- **Job:** buoyancy round the upper part of a submersible's leg tube, under the fairing. Four alike, one behind the other, cover each of two legs.
- **Needed:** 16 a year.
- **Leg:** 610 mm cylinder, with a weld round it 408 mm off the sphere's centre, under the first slab. Measure u upward and w outboard from its axis.
- **Along the leg:** 308 mm for the four, from 387 mm off the centre of the cabin sphere (radius 482.5 mm) to a ballast tank.
- **Inboard:** a tank wall at w −307.
- **Outboard and above:** the fairing's inside, at about w 416 and u 465 where it is tightest.
- **Below, outboard:** another foam block meets these at u −130.
- **Lift:** at least 7 kg each in seawater, at 61 bar.
- **Carried by:** the leg, which is painted steel.

Four equal slabs of 77 mm fill the 308 mm, and each can be routed flat from syntactic foam with upright edges. One long saddle would have to be built up from layers anyway.

The slab sits on the leg like a saddle. Its round cut has a radius of 308 mm, 3 mm more than the leg's. Paint takes 0.2 to 0.3 mm of that, and a rolled leg may stray by 0.5% of its radius, 1.5 mm, so at least 1.2 mm is left for glue. With a close cut, 0.1 mm wider than the leg, the slab wouldn't seat. It is bedded in thickened epoxy, over a weld ground flush. The foam goes where there is room: over the top, and down the outboard side to u −130, where a flat edge meets the next block. Inboard it stops at w −304, just short of the tank, and ends at u 130.

Large radii of 350 to 450 mm on the upper and outer corners follow the fairing. At the sphere's end the edge of the cut lies √(387² + 308²) = 495 mm from the sphere's centre, so it clears the shell by 12 mm without a bevel.

Each slab holds about 11.2 litres. At 350 kg/m³ that lifts 7.6 kg. Turned over, it fits the other leg.

The part in CadQuery (millimetres):

```python
"""Rear leg foam."""

import cadquery as cq

LEG_R = 305
LEG_FOAM_T = 77
LEG_FOAM = [(130, -304), (385, -304), (470, -20, 450), (400, 300, 350), (120, 404, 400), (-130, 414), (-130, 0), (130, 0)]  # corners of a saddle on the leg, upward and outboard of its axis

corners = LEG_FOAM
thickness = LEG_FOAM_T
hull = (0, 0)
radius = LEG_R + 3  # room for paint, a leg out of round, and epoxy

part = (
    cq.Workplane("XY", origin=(0, 0, -thickness / 2))
    .polyline([corner[:2] for corner in corners])
    .close()
    .extrude(thickness)
)

# a third number rounds the corner
for u, v, *edge in corners:
    if edge:
        part = part.edges(cq.selectors.NearestToPointSelector((u, v, 0))).fillet(edge[0])

result = part.cut(cq.Workplane("XY").moveTo(*hull).circle(radius).extrude(thickness, both=True))
```
